A brittle ring magnet, 15 mm outside, 8 mm inside and 3 mm thick, is trapped on a 7.8 mm aluminium sleeve between a piston face and a flange, and would rattle or crack without a soft layer. That layer fills the 1.2 mm left between magnet and flange, presses the magnet lightly against the piston, and must not bulge past the magnet's rim into the greased 16 mm bore. The slide makes quick strokes between -10 and 60 °C, and 20,000 washers are used a year.

A flat ring cut from 1.5 mm NBR strip is enough. NBR stands the grease, and a steel-rule die cuts the hole and outline in one stroke, so the part needs no mould.

Closing 1.5 mm to the 1.2 mm gap squeezes the rubber by 20 %, which keeps the magnet against the piston and takes up thickness tolerances.

The hole is 8 mm, to slip over the sleeve. The outside is 12.5 mm because rubber keeps its volume: at 1.2 mm thick it spreads to √(8² + (12.5² − 8²) × 1.5 / 1.2) = 13.4 mm on average. Where magnet and flange grip its faces, the edge bulges at mid-height, by at most twice the average growth: 12.5 + 2 × 0.9 = 14.3 mm. That stays 0.35 mm inside the magnet's rim all round.

The part in CadQuery (millimetres):

```python
"""Magnet washer."""

import cadquery as cq

MAGNET_HOLE = 8
WASHER_D, WASHER_T = 12.5, 1.5  # squeezed to 1.2 by the magnet, it spreads to 14.3 at most

result = cq.Workplane("XY").circle(WASHER_D / 2).circle(MAGNET_HOLE / 2).extrude(WASHER_T)
```
